- A fixed axle for an idler gear in a robot's wrist drive.
- Datum: the top of an aluminium plate, with a 10 mm seat, 3 mm deep, and an M5 thread below it.
- The idler runs on a ball bearing 12 x 24 x 6, which must lie from 19 to 25 mm above the plate. The inner ring is pushed on by hand and clamped endwise by a washer of 15 mm.
- Another gear, 39 mm across, turns 30.75 mm away, from 5 to 14 mm above the plate.
- Two meshes push the idler the same way: 430 N together at peak.
- Runs in grease.
- 3,000 a year.

The neighbouring gear comes within 30.75 - 19.5 = 11.25 mm of the axis. A 15 mm stem clears it by 3.75 mm and makes the shoulder for the bearing at 19 mm.

The push acts 22 mm above the plate, so the stem's foot sees 430 × 22 / 325 mm³ = 29 MPa. C45 bears that with ease, and one turning with a ground journal makes the part. The journal is 11.99 mm, a sliding fit.

A 9.98 mm spigot, 2.5 mm long, centres the stud; it stays off the seat's floor, so that the stem sits on the plate. One M5 screw passes through a 5.5 mm bore and clamps washer, inner ring and stud together. For that the journal stops at 24.5 mm, half a millimetre below the bearing's top. Otherwise the washer would land on the stud and leave the ring loose.

The model, in OpenSCAD:

```openscad
// Rear stud.

$fn = 96;

CLEAR_5 = 5.5;
SMALL_BEARING_BORE = 12;
SMALL_BEARING_WIDE = 6;
CASE_FLOOR = 62;
PLATE_THICK = 16;
UPPER_GEARS = 96;
PLATE_TOP = CASE_FLOOR + PLATE_THICK;

// The shaft for an inner ring that is clamped endwise, g6.
function sliding_journal(bore) = bore - 0.01;

STUD_SPIGOT = 10;
IDLER_LIP = 1;
IDLER_GROOVE = IDLER_LIP + SMALL_BEARING_WIDE;
STUD_TOP = UPPER_GEARS + IDLER_GROOVE - PLATE_TOP;

start = -2.5;
shoulder = UPPER_GEARS + IDLER_LIP - PLATE_TOP;
end = STUD_TOP - 0.5;
lead = 0.3;  // lead-in on each edge that stands out

spigot_r = (STUD_SPIGOT - 0.02) / 2;
body_r = 15 / 2;
journal_r = sliding_journal(SMALL_BEARING_BORE) / 2;
bore_r = CLEAR_5 / 2;

// A profile (r, z) turned about z.
module rear_stud() {
    rotate_extrude()
        polygon([
            // outside
            [spigot_r - lead, start],
            [spigot_r, start + lead],
            [spigot_r, 0],
            [body_r - lead, 0],
            [body_r, lead],
            [body_r, shoulder - lead],
            [body_r - lead, shoulder],
            [journal_r, shoulder],
            [journal_r, end - lead],
            [journal_r - lead, end],
            // bore
            [bore_r + lead, end],
            [bore_r, end - lead],
            [bore_r, start + lead],
            [bore_r + lead, start]
        ]);
}

rear_stud();
```
